- Lower jaw of the clamp that holds a quadcopter's arms, and the anchor for its battery strap.
- Datum: aircraft centre, x forward.
- Four M2 screws at (±12, ±12), heads below. The arms lie on its upper face, with a free lane 13 mm wide between them along y.
- The strap is rubber, 11.5 × 1 mm, and runs sideways under the aircraft. It has a stud at one end and grip ribs at the other, and must stay on the aircraft when open.
- Battery: 45 g, pulling down with up to 1.8 N in flight.
- Bending from front to rear across the middle: up to 50 N mm. From side to side the arms themselves carry most of it.
- Must come off with hand tools for arm changes.
- Low mass and cost; 300 a year.

A flat clamp with holes suits 1.5 mm phenolic laminate, routed in one set-up.

The plate is a 30.8 mm square drawn in between four lobes of 3.4 mm radius, which leave 2.3 mm round each screw hole.

The strap goes up through one slot, along the lane between the arms, and down through the other. The slots are 13 × 1.2 mm at y ±10.5, so the strap threads through but its stud and ribs don't slip out by themselves.

A 21 × 14 mm window saves mass. The section that takes the bending from front to rear crosses the window and both slots, and 11 mm of width remains: 50 / (11 × 1.5² / 6) = 12 MPa. The bars beside each slot are 2.6 and 2.9 mm wide, ample for 1.8 N.

CAD program (FreeCAD, mm):

```python
"""Bottom plate. Clamps the arm pairs against the main plate and carries the strap"""

import math
import FreeCAD as App
import Part
from FreeCAD import Vector

PLATE_T = 1.5
M2_CLEAR = 2.2
BOLT = 12  # the arm screws stand at (+-12, +-12)
BOLTS = [(i * BOLT, j * BOLT) for i, j in ((1, 1), (-1, 1), (-1, -1), (1, -1))]
BOLT_LOBE = 3.4
BOTTOM_WINDOW = (21, 14, 3)
STRAP_SLOT_Y, STRAP_SLOT = 10.5, (13, 1.2)  # the strap is threaded through two slots that its ribs and stud don't slip through


def lobed(lobes):
    """A face that runs anticlockwise round lobes (x, y, radius, bay); bay is the radius of the hollow arc on to the next lobe, negative if it bulges."""
    bays = []
    for (x0, y0, r0, bay), (x1, y1, r1, _) in zip(lobes, lobes[1:] + lobes[:1]):
        a, b = Vector(x0, y0, 0), Vector(x1, y1, 0)
        span, way = (b - a).Length, (b - a).normalize()
        along = ((r0 + bay) ** 2 - (r1 + bay) ** 2 + span**2) / (2 * span)
        centre = a + way * along + Vector(way.y, -way.x, 0) * math.copysign(math.sqrt((r0 + bay) ** 2 - along**2), bay)
        start = a + (centre - a) * (r0 / (r0 + bay))
        end = b + (centre - b) * (r1 / (r1 + bay))
        middle = centre + ((start + end) * 0.5 - centre).normalize() * abs(bay)
        bays.append((start, middle, end))
    edges = []
    for bay, following, (x, y, r, _) in zip(bays, bays[1:] + bays[:1], lobes[1:] + lobes[:1]):
        edges.append(Part.Arc(*bay).toShape())
        circle = Part.Circle(Vector(x, y, 0), Vector(0, 0, 1), r)
        edges.append(Part.ArcOfCircle(circle, circle.parameter(bay[2]), circle.parameter(following[0])).toShape())
    return Part.Face(Part.Wire(edges))


def slot(length, width, y):
    """A face of a round-ended slot along x, centred at (0, y)."""
    x, r = (length - width) / 2, width / 2
    return Part.Face(Part.Wire([
        Part.LineSegment(Vector(-x, y - r, 0), Vector(x, y - r, 0)).toShape(),
        Part.Arc(Vector(x, y - r, 0), Vector(x + r, y, 0), Vector(x, y + r, 0)).toShape(),
        Part.LineSegment(Vector(x, y + r, 0), Vector(-x, y + r, 0)).toShape(),
        Part.Arc(Vector(-x, y + r, 0), Vector(-x - r, y, 0), Vector(-x, y - r, 0)).toShape(),
    ]))


part = lobed([(x, y, BOLT_LOBE, 40) for x, y in BOLTS]).extrude(Vector(0, 0, PLATE_T))

length, width, radius = BOTTOM_WINDOW
window = Part.makeBox(length, width, PLATE_T, Vector(-length / 2, -width / 2, 0))
upright = [e for e in window.Edges if e.BoundBox.ZLength > PLATE_T / 2]
part = part.cut(window.makeFillet(radius, upright))

for y in (-STRAP_SLOT_Y, STRAP_SLOT_Y):
    part = part.cut(slot(*STRAP_SLOT, y).extrude(Vector(0, 0, PLATE_T)))

for x, y in BOLTS:
    part = part.cut(Part.makeCylinder(M2_CLEAR / 2, PLATE_T, Vector(x, y, 0)))

result = part
Part.show(result)
```
